This part takes the torque of a robot's small joint drive from the gears to the moving link: 75 N m at peak, with up to 166 N m tipping the link. Measured back from the link's face, the inner ring of a 30 × 55 × 10 mm crossed roller bearing lies from 13 to 23 mm, and a lip seal for a 35 mm shaft runs ahead of it. From the rear comes the planet carrier, whose hub fills the last 3 mm of the bearing's bore; four 5 mm pins on a 20 mm circle, at 0°, 90°, 180° and 270°, reach 6 mm further, and four M3 threads lie on a 21 mm circle at 60°, 120°, 240° and 300°. The link will be drilled to suit, and 1,600 pieces a year are needed.

Bearing seat, seal track and link pilot must share one axis, so the piece is turned, from 7075 for its threads' sake. The seal's lip would wear a groove into the bare metal, so its track must be hard anodised. A 30 mm journal, 7 mm long, enters the bearing; the 35 mm collar ahead of it bears on the inner ring and carries the seal. M3 screws through the flange draw the carrier up and clamp the ring between them. Their heads sink 4.5 mm, clear of the link.

The pins carry the torque: 75 N m / (4 × 10 mm) is 1.9 kN each, or 68 MPa on the 5.5 mm of each pin that lies past its hole's lead-in. The holes are 0.15 mm over size, to be filled with retaining compound, so all four pins enter together.

Toward the link there are six M5 threads on a 26 mm circle, a 12 mm spigot and two 4 mm dowels, which take 2.9 kN each. The threads stop at 9.3 mm, short of the pin holes behind them.

The model, in CadQuery:

```python
"""Small output flange."""

import math
import cadquery as cq

PITCH = {2: 0.4, 2.5: 0.45, 3: 0.5, 4: 0.7, 5: 0.8, 6: 1, 8: 1.25}
CLEAR = {2: 2.4, 2.5: 2.9, 3: 3.4, 4: 4.5, 5: 5.5, 6: 6.6, 8: 9}
SINK = {3: 6.2, 4: 7.6, 5: 9.4, 6: 11}  # diameters of the counterbores for the screws' heads
SLIP = 0.04
LEAD_IN = 0.5
EDGE = 0.3
SEATED = 0.02  # interference of a dowel
DOWEL_L = {3: 8, 4: 10, 5: 16, 6: 16}
SPIGOT_H = 2.5
CARRIER_PIN_L, CARRIER_PIN_PLAY = 6, 0.15  # the play takes up the scatter of the pins' places, and is filled with high-strength retaining compound

# Flange and its bearing
flange, proud, lip = 35, 7, 6
bearing_bore, bearing_w = 30, 10

# Link's screws, pilot and dowels
out_circle, out_m, out_depth = 26, 5, 9.3
pilot, dowel = 12, 4

# Carrier of the slow stage
plate, hub = 2, 3
pin, pin_circle = 5, 20
screw_circle, screw_m, screw_depth = 21, 3, 20


def polar(radius, angle):
    return radius * math.cos(math.radians(angle)), radius * math.sin(math.radians(angle))


def spots(diameter, angles):
    return [polar(diameter / 2, angle) for angle in angles]


def spin(points):
    """Revolves a half section (radius, z) about z."""
    return cq.Workplane("XZ").polyline(points).close().revolve(360, (0, 0, 0), (0, 1, 0))


def sink(plane, points, section):
    """Turned cutters of a section (radius, depth) into the plane's face at each point."""
    cutter = spin([(0, 0), *((r, -depth) for r, depth in section)]).val()
    return cq.Workplane(plane).pushPoints(points).eachpoint(lambda loc: cutter.moved(loc), True)


def tapped(plane, points, m, depth):
    core = (m - PITCH[m]) / 2
    return sink(plane, points, [(m / 2, 0), (m / 2, depth), (core, depth), (core, depth + 2 * PITCH[m]), (0, depth + 2 * PITCH[m] + 0.36 * core)])


def reamed(plane, points, d, depth):
    """A blind hole with its lead-in, for a pin that goes in so deep."""
    return sink(plane, points, [(d / 2 + LEAD_IN, 0), (d / 2, LEAD_IN), (d / 2, depth + 0.6), (0, depth + 0.6 + 0.18 * d)])


bearing = -proud - lip
gear = bearing - bearing_w
rear = gear + hub
sunk = plate - gear - 0.5 - screw_depth  # how deep the carrier screws' heads lie in the flange

seat_r, r, spigot_r = bearing_bore / 2, flange / 2, (pilot - SLIP) / 2
top = cq.Plane.XY()
underside = cq.Plane(origin=(0, 0, rear), xDir=(1, 0, 0), normal=(0, 0, -1))

part = spin([
    (0, rear),
    (seat_r - LEAD_IN, rear),
    (seat_r, rear + LEAD_IN),
    (seat_r, bearing),
    (r - EDGE, bearing),
    (r, bearing + 1),  # the broken corner leads into the seal
    (r, 0),
    (spigot_r, 0),
    (spigot_r, SPIGOT_H - LEAD_IN),
    (spigot_r - LEAD_IN, SPIGOT_H),
    (0, SPIGOT_H),
])
part = part.cut(tapped(top, spots(out_circle, range(30, 360, 60)), out_m, out_depth))
part = part.cut(reamed(top, spots(out_circle, (0, 180)), dowel - SEATED, DOWEL_L[dowel] / 2))

# Carrier screws, between the link's screws
part = (
    part.copyWorkplane(cq.Workplane(top))
    .pushPoints(spots(screw_circle, (60, 120, 240, 300)))
    .cboreHole(CLEAR[screw_m], SINK[screw_m], sunk)
)

# Carrier pins
part = part.cut(reamed(underside, spots(pin_circle, (0, 90, 180, 270)), pin + CARRIER_PIN_PLAY, CARRIER_PIN_L))

result = part
```
